- Carries the free side of an antenna bracket that tilts through 90°; a servo drives the other side and alone places the bracket endways.
- Datum: tilt axis, at the inner face of the bracket's arm; z outward.
- Arm: 4 thick, centre hole 9.2, four M3 x 8 screws on a 15 circle, put in from outside.
- Ball bearing, 3 x 7 x 3, at z −1.8 to 1.2. Its inner ring is clamped on a fixed stub, 5.4 across, that comes from the servo.
- The servo's fixed boss ends at z −4.8. A fixed plate with a 21 mm hole surrounds the part there.
- Radial load 11 N in use, 65 N in a hit on the pan stop.
- Outdoors, 500 a year.

The part is a disc on the arm with a bearing in its middle. All its fits are round, so it is turned from 6061-T6, with pilot, rim and bearing seat in one chucking to keep them concentric. It is anodised.

The disc is 20 mm across and clears the plate's hole by 0.5 mm. It is 4.5 mm thick, which leaves 0.3 mm to the servo's boss. The M3 x 8 screws enter it by 4 mm, eight turns, and do not come out behind.

A pilot of 9 mm diameter and 1.2 mm height centres the arm, so the screws only clamp. It also surrounds the outer part of the bearing, with a wall of 1 mm.

The seat is 7.01 mm, a slip fit, and 3.4 mm deep for a 3 mm bearing. The outer ring floats, with 0.4 mm to the seat's end, and the servo side alone decides where the bracket stands. Behind the seat, a lip with a 6 mm bore clears the stub by 0.3 mm.

The model, in OpenSCAD:

```openscad
// Idler hub. z = 0 is the disc's inner face, toward the servo, at z = -4.5 from the brief's datum; z points outward.

$fn = 96;
eps = 0.01;

EDGE = 0.3;  // edge break and lead-in
DISC_D = 20;
DISC_X = 13;
DISC_PCD = 15;
DISC_BOSS_D = 9;
DISC_BOSS_H = 1.2;
DISC_SCREWS = [45, 135, 225, 315];
IDLER_LIP_D = 6;
IDLER_SEAT = 7.01;  // the outer ring floats, so that the servo side alone places the bracket endways
IDLER_SEAT_L = 3.4;
BRACKET_W = 35;
DISC_T = BRACKET_W / 2 - DISC_X;
DISC_L = DISC_T + DISC_BOSS_H;

// A disc with four M3 threads and a pilot for the arm.
module hub_disc() {
    r = DISC_D / 2;
    boss = DISC_BOSS_D / 2;
    difference() {
        rotate_extrude()
            polygon([
                [0, 0], [r - EDGE, 0], [r, EDGE],
                [r, DISC_T - EDGE], [r - EDGE, DISC_T], [boss, DISC_T],
                [boss, DISC_L - EDGE], [boss - EDGE, DISC_L], [0, DISC_L]
            ]);
        for (a = DISC_SCREWS)
            rotate([0, 0, a])
                translate([DISC_PCD / 2, 0, -eps])
                    cylinder(d = 3, h = DISC_T + 2 * eps);
    }
}

// The bearing's seat, with its lip below and a lead-in at the top.
module idler_bore() {
    lip = IDLER_LIP_D / 2;
    seat = IDLER_SEAT / 2;
    rotate_extrude()
        polygon([
            [0, -eps], [lip, -eps],
            [lip, DISC_L - IDLER_SEAT_L], [seat, DISC_L - IDLER_SEAT_L],
            [seat, DISC_L - EDGE], [seat + EDGE + eps, DISC_L + eps],
            [0, DISC_L + eps]
        ]);
}

difference() {
    hub_disc();
    idler_bore();
}
```
